A kickstand's leg folds on this pin, between two cheeks of an aluminium casting.

- Datum: the middle of the leg's head, on the pivot axis.
- Leg head: 20 mm wide, bored 8 mm; it must turn freely through 105°.
- Cheeks: inner faces 10.35 mm each side, outer flats 16.8 mm each side. The outboard cheek is bored 8 mm, the inboard one 7 mm.
- Load, parked: 1.4 kN across the pin, plus a tilting moment of 32 Nm that adds to it at the inboard cheek.
- The pin must stay in for life and must not draw the cheeks together.
- It goes in from outboard, where it shows.
- Greased at assembly, then rain and salt.
- 200,000 a year.

An ordinary rivet would pull both cheeks onto the leg. The two bore sizes allow a shoulder instead: a 7.92 mm shank ends at the inboard cheek's inner face, and a 6.92 mm tail passes through. The tail is upset to 8.6 mm outside, so the setting force closes on that one cheek, 6.4 mm thick. The underside of the head lies 17.15 mm from the datum, 0.35 mm off the outboard flat, so that the shoulder lands first. From shoulder to head the pin measures 27.44 mm, and from the inboard cheek's inner face to the outboard flat the casting measures 27.15 mm, which leaves 0.29 mm under the head once the shoulder is home. With a tenth of a millimetre astray in both, 0.09 mm is still left. A head only 0.05 mm off the flat would make the pin 27.14 mm, shorter than the casting; the head could then land before the shoulder, and setting would draw the cheeks together.

The inboard cheek carries half of 1.4 kN plus 32 Nm / 27 mm, about 1.9 kN. Over the tail's 37.6 mm² that is 51 MPa in shear. Bending asks more: with the leg's pressure varying evenly along its 20 mm bore, the moment peaks about 4 mm inside the leg head at 10.4 Nm, or 213 MPa in the 7.92 mm shank. C10C yields near 300 MPa cold drawn but only about 180 MPa annealed, so soft steel is strong enough if it stays as drawn, and soft steel is what riveting needs. I cold head the pin from drawn C10C, leave it unannealed and zinc plate it before setting.

The visible head is a low dome, 11 mm across and 2.2 mm high.

The part in CadQuery (millimetres):

```python
"""Pivot pin. A shoulder rivet, set against the inner cheek alone."""

import math

import cadquery as cq

DOME_TOP = 16.8
POCKET_WIDTH = 20.7
PIVOT_D, PIVOT_TAIL_D, PIVOT_PLAY = 8, 7, 0.08
PIVOT_HEAD_D, PIVOT_HEAD_H, PIVOT_HEAD_RIM, PIVOT_SET_D, PIVOT_SET_H = 11, 2.2, 0.5, 8.6, 1.5
PIVOT_UNDER = DOME_TOP + 0.35  # clear of the outboard flat, so that the shoulder lands first


def pivot_shank(end):
    # The pin's profile from its tail to under its head
    shank, tail = (PIVOT_D - PIVOT_PLAY) / 2, (PIVOT_TAIL_D - PIVOT_PLAY) / 2
    shoulder = (PIVOT_PLAY - POCKET_WIDTH) / 2 + 0.02
    return [(0, end), (tail, end), (tail, shoulder), (shank, shoulder), (shank, PIVOT_UNDER), (PIVOT_HEAD_D / 2, PIVOT_UNDER)]


def pivot_dome():
    # Rim, middle and top of an arc that is level at the pin's axis
    half, rise = PIVOT_HEAD_D / 2, PIVOT_HEAD_H - PIVOT_HEAD_RIM
    radius = (half**2 + rise**2) / (2 * rise)
    angle = math.asin(half / radius) / 2
    top = PIVOT_UNDER + PIVOT_HEAD_H
    middle = (radius * math.sin(angle), top - radius * (1 - math.cos(angle)))
    return (half, PIVOT_UNDER + PIVOT_HEAD_RIM), middle, (0, top)


(dome_rim, dome_middle, dome_top), rim = pivot_dome(), PIVOT_SET_D / 2
pin = (
    cq.Workplane("XZ")
    .polyline([*pivot_shank(-DOME_TOP), dome_rim])
    .threePointArc(dome_middle, dome_top)
    .close()
    .revolve(360, (0, 0), (0, 1))
)
set_head = (
    cq.Workplane("XZ", origin=(0, 0, -DOME_TOP))
    .polyline([(0, 0), (0, -PIVOT_SET_H), (rim - PIVOT_SET_H / 2, -PIVOT_SET_H), (rim, -PIVOT_SET_H / 2), (rim, 0)])
    .close()
    .revolve(360, (0, 0), (0, 1))
)

result = pin.union(set_head)
```
